- Datum: the point where a robot's shoulder axis (y) meets the axis of its upper arm tube (z). The housing joins the two, and lets a cable harness pass from the outer side into the tube.
- Reducer output at y = -37: hub 118 mm, eight M10 on a 70 mm circle with hardened washers 20 mm across, a 10 mm pin at x = 44, and a grease port at z = -40. The fixed case, 136 mm wide, ends at y = -41; the screw heads on its flange, 159 mm wide, end at y = -57.
- Tube at z = 120: flange 127 mm, spigot 96 x 4, twelve M6 on 113, a 4 mm pin at x = 56.5.
- Cover at y = 45: spigot 92 mm, rim 112, four M4 on 103.
- Stop buffers push across the arm, two at a time, at z = 99 ± 9.5 and y = -68.5, with 42 mm between opposite contact faces. The fixed wall behind is at y = -77.
- A 6 mm zero pin along y at x = 64, z = -68.
- Loads: 800 N m about y; 13 kN from each buffer in a crash.
- Quantity: 300 a year.

A hollow elbow with three machined mouths suits a cored sand casting. One core forms the barrel and neck, and four set-ups finish them. The metal is A356-T6.

The barrel is 160 mm across, with walls of about 8 mm. Inside it a web 12 mm thick lies on the reducer's output. Its M10 screws go in from the cover's side, where the 92 mm opening lets a key reach the whole circle. Their friction at 33 kN each holds 1,390 N m against 800. They need their hardened washers: bare heads would press the web with 311 MPa, the washers press it with 151, and the metal yields at 165.

The neck is thick at its end, because twelve M6 threads stand there. Under 800 N m of bending the most loaded screw sees 4 × 800 / (12 × 0.113) = 2.4 kN. A crash is worse: the buffers stop the arm with 26 kN × 99 mm = 2,570 N m, nearly all of which can bend this joint, and that screw then sees up to 7.6 kN. Tightened to 10 N m, an M6 clamps with about 10 / (0.2 × 0.006) = 8,300 N. A torque wrench can miss that by a quarter, and the bare 10 mm heads would press the tube's flange, which is A356-T6 too, with 8,300 / 44.3 = 187 MPa. So as drawn, without washers, the joint can open in a crash. These screws, of grade 12.9, must get hardened washers 12 mm across and 14 N m: each then clamps with 11,700 N, or 8,800 at worst, and presses the flange with 11,700 / 79 = 148 MPa.

The stop lug grows straight out of the neck and stands only about 12 mm proud of it, so a crash mainly shears it: 26,000 / (42 × 36) = 17 MPa. It ends 2 mm short of the fixed wall.

Grease leaves through a drilled way in the web to a plug at the bottom of the barrel. The zero hole has an ear of its own.

The part in CadQuery (millimetres):

```python
"""Shoulder housing."""

import math
import cadquery as cq

ARM_SIDE = 165
STOCK = 3        # machining allowance on castings
DRAFT = 1.1      # degrees, on castings
PRINT = 25       # length of core prints
LEAD = 0.5       # lead-in chamfer of the fitted bores
GRIP = 0.03      # interference of dowels
PITCH = {3: 0.5, 4: 0.7, 5: 0.8, 6: 1, 8: 1.25, 10: 1.5, 22: 1, 32: 1.5}
CLEAR = {3: 3.4, 4: 4.5, 5: 5.5, 6: 6.6, 8: 9, 10: 11}
Y, Z = cq.Vector(0, 1, 0), cq.Vector(0, 0, 1)


def facing(normal, x=0, y=0, z=0):
    """A face that looks along normal. Its own x is the piece's x."""
    return cq.Plane((x, y, z), (1, 0, 0), normal)


def polar(r, angle):
    return r * math.cos(math.radians(angle)), r * math.sin(math.radians(angle))


def circle(d, count, start=0):
    return [polar(d / 2, start + 360 * k / count) for k in range(count)]


ONE = [(0, 0)]
CYCLO_42 = dict(body_d=136, hub_d=118, output=40, out_bolts=circle(70, 8, 22.5))
PIN_D = 10
PIN_AT = (44, 0)
GREASE_AT = {1: (0, 0), 2: (0, 40)}
GREASE_WAY = 5
PORT_SEAT = (10, 1.6)
LARGE_GAUGE_D = 6

REDUCER_2_Y = 88
LUG_2_WIDTH = 42
LUG_2_FACE = -75
LUG_2_SPAN = (82, 118)
ZERO_2_AT = (64, -68)
UPPER_TUBE = dict(flange_d=127, spigot_d=96, bolts=circle(113, 12, 15), dowel=(56.5, 0))
SPIGOT = 4
DOWEL_D = 4
DOWEL_DEPTH = 7
NECK_R = UPPER_TUBE["flange_d"] / 2
SHOULDER_NECK = 120
SHOULDER_R, SHOULDER_IN, SHOULDER_DOME, SHOULDER_COVER_Y, SHOULDER_WEB = 80, -55, 54, 45, 12
SHOULDER_HUB_Y = REDUCER_2_Y + CYCLO_42["output"] - ARM_SIDE
COVER_D = 112
COVER_BORE = 92
NECK_STEPS = [(UPPER_TUBE["spigot_d"], SPIGOT + 1, True)]
NECK_CORE = UPPER_TUBE["spigot_d"] / 2 - STOCK
HUB_FACE = facing(-Y, y=SHOULDER_HUB_Y)
COVER_FACE = facing(Y, y=SHOULDER_COVER_Y)
NECK_FACE = facing(Z, z=SHOULDER_NECK)
GREASE_FACE = facing(-Z, 0, SHOULDER_HUB_Y + SHOULDER_WEB / 2, -SHOULDER_R)
ZERO_Y, ZERO_DEPTH = SHOULDER_IN + 2, 16

# face, diameter, height cleared above it, steps (diameter, depth, fit)
SHOULDER_SEATS = [
    (facing(-Y, y=SHOULDER_IN), 2 * SHOULDER_R + 2, 10, [(CYCLO_42["body_d"] + 4, 15, False), (CYCLO_42["hub_d"], SHOULDER_HUB_Y - SHOULDER_IN, True)]),
    (COVER_FACE, COVER_D + 3, 20, [(COVER_BORE, 18, True), (COVER_BORE - 1, SHOULDER_COVER_Y - SHOULDER_HUB_Y - SHOULDER_WEB, False)]),
    (NECK_FACE, 2 * NECK_R + 4, STOCK, NECK_STEPS)]

# face, points, kind, diameter, depth, through, sink
SHOULDER_HUB = (HUB_FACE, CYCLO_42["out_bolts"], "drill", CLEAR[10], SHOULDER_WEB, True)
SHOULDER_PIN = (HUB_FACE, [PIN_AT], "ream", PIN_D - GRIP, SHOULDER_WEB + 5, True)
SHOULDER_COVER = (COVER_FACE, circle(103, 4, 45), "tap", 4, 8.5)
SHOULDER_FLANGE = (NECK_FACE, UPPER_TUBE["bolts"], "tap", 6, 14)
SHOULDER_DOWEL = (NECK_FACE, [UPPER_TUBE["dowel"]], "ream", DOWEL_D - GRIP, DOWEL_DEPTH)
SHOULDER_ZERO = (facing(-Y, y=ZERO_Y), [ZERO_2_AT], "ream", LARGE_GAUGE_D, ZERO_DEPTH, True)             # in an ear on the barrel
SHOULDER_GREASE = (GREASE_FACE, ONE, "tap", 6, 10, False, (11, 2))
SHOULDER_GREASE_WAYS = [(GREASE_FACE, ONE, "drill", GREASE_WAY, SHOULDER_R - GREASE_AT[2][1] + 1),
                        (HUB_FACE, [(0, -GREASE_AT[2][1])], "drill", GREASE_WAY + 0.5, 8, False, PORT_SEAT)]
SHOULDER_HOLES = [SHOULDER_HUB, SHOULDER_PIN, SHOULDER_COVER, SHOULDER_FLANGE, SHOULDER_DOWEL, SHOULDER_ZERO, SHOULDER_GREASE, *SHOULDER_GREASE_WAYS]
ZERO_SLOT = (4, 22, 2, 98)                       # the sight mark on the stop lug: width, length, depth, height
ZERO_EAR = 18


def outline(points, plane):
    """A closed outline through (x, y) or, at rounded corners, (x, y, radius). The first corner is sharp."""
    path = cq.Workplane(plane).moveTo(*points[0])
    for before, here, after in zip(points, points[1:], points[2:] + points[:1]):
        if len(here) == 2:
            path = path.lineTo(*here)
            continue
        at, r = cq.Vector(*here[:2]), here[2]
        back = (cq.Vector(*before[:2]) - at).normalized()
        on = (cq.Vector(*after[:2]) - at).normalized()
        half = back.getAngle(on) / 2
        leg = r / math.tan(half)
        start, end = at + back * leg, at + on * leg
        middle = at + (back + on).normalized() * (r / math.sin(half) - r)
        path = path.lineTo(start.x, start.y).threePointArc((middle.x, middle.y), (end.x, end.y))
    return path.close()


def spin(points, plane):
    """Revolves (radius, height) about the plane's normal."""
    section = cq.Plane(plane.origin, plane.xDir, -plane.yDir)
    return outline(points, section).revolve(360, (0, 0, 0), (0, 1, 0))


def drafted(w, h, r, origin):
    """A rounded rectangle in y and z, ready to be extruded along x."""
    return cq.Workplane("YZ", origin=origin).placeSketch(cq.Sketch().rect(w, h).vertices().fillet(r))


def drill_size(kind, d, depth):
    """The drill's diameter, and the depth of its full diameter."""
    if kind == "tap":
        return d - PITCH[d], depth + 2 * PITCH[d]
    return (round(d - 0.2, 1), depth + 0.6) if kind == "ream" else (d, depth)


def drill(body, face, points, kind, d, depth, through=False, sink=None):
    """Cuts a pattern of holes; blind ones end in the drill's point."""
    r, (core, deep) = d / 2, drill_size(kind, d, depth)
    wall = [(sink[0] / 2, 0.5), (sink[0] / 2, -sink[1]), (r, -sink[1])] if sink else [(r, 0.5)]
    bottom = depth + 0.5 * through
    end = [(0, -bottom)] if through else [(core / 2, -bottom), (core / 2, -deep), (0, -deep - core / 2 * math.tan(math.radians(20)))]
    profile = list(dict.fromkeys([(0, 0.5), *wall, (r, -bottom), *end]))
    cutter = spin(profile, cq.Plane.XY()).val()
    return body.cut(
        cq.Workplane(face)
        .pushPoints(points)
        .eachpoint(lambda at: cutter.moved(at), useLocalCoordinates=True)
    )


def bore(body, face, face_d, above, steps):
    """Faces an end and cuts its stepped bores; the fits get a lead-in."""
    points, level = [(0, above + 1), (face_d / 2, above + 1), (face_d / 2, 0)], 0
    for d, depth, fit in steps:
        points += [(d / 2 + LEAD, level), (d / 2, level - LEAD)] if fit else [(d / 2, level)]
        level = -depth
        points.append((d / 2, level))
    return body.cut(spin([*points, (0, level)], face))


ALONG_Y = facing(Y)


def stop_lug(width, span, face):
    return drafted(30, span[1] - span[0], 2, (0, face + 15, sum(span) / 2)).extrude(width / 2, both=True, taper=DRAFT)


def shoulder_outside():
    barrel = spin([(0, SHOULDER_IN - STOCK), (SHOULDER_R, SHOULDER_IN - STOCK), (SHOULDER_R, 25, 70), (47, SHOULDER_DOME), (0, SHOULDER_DOME)], ALONG_Y)
    neck = spin([(0, 0), (50, 0), (NECK_R, 30), (NECK_R, SHOULDER_NECK + STOCK), (0, SHOULDER_NECK + STOCK)], facing(Z))
    x, z = ZERO_2_AT
    ear = drafted(ZERO_DEPTH + 2, ZERO_EAR + 2, 4, (5, ZERO_Y + ZERO_DEPTH / 2, z)).extrude(x + ZERO_EAR / 2 - 5, taper=DRAFT)
    return (
        barrel.union(neck)
        .edges("%BSPLINE")
        .fillet(15)
        .union(stop_lug(LUG_2_WIDTH, LUG_2_SPAN, LUG_2_FACE))
        .union(ear)
    )


def shoulder_core():
    web, mouth = SHOULDER_HUB_Y + SHOULDER_WEB + STOCK, COVER_BORE / 2 - STOCK
    barrel = spin([(0, SHOULDER_IN - PRINT), (64, SHOULDER_IN - PRINT), (64, SHOULDER_HUB_Y - 5, 4), (18, SHOULDER_HUB_Y - STOCK), (18, web - 1), (72, web + 2, 8), (72, 9, 30),
                   (56, 29, 8), (mouth, 31), (mouth, NECK_R + PRINT), (0, NECK_R + PRINT)], ALONG_Y)
    throat = (
        cq.Workplane("XY", origin=(0, 0, 45))
        .moveTo(0, 6)
        .circle(30)
        .workplane(offset=92 - 45)
        .circle(NECK_CORE)
        .loft()
    )
    neck = cq.Workplane("XY", origin=(0, 0, 92)).circle(NECK_CORE).extrude(SHOULDER_NECK + PRINT - 92)
    return barrel.union(throat).union(neck)


part = shoulder_outside().cut(shoulder_core())
for seat in SHOULDER_SEATS:
    part = bore(part, *seat)
for holes in SHOULDER_HOLES:
    part = drill(part, *holes)
width, length, depth, height = ZERO_SLOT
part = part.cut(cq.Workplane("XZ", origin=(0, LUG_2_FACE + depth, height)).slot2D(length, width, 90).extrude(depth))

result = part
```
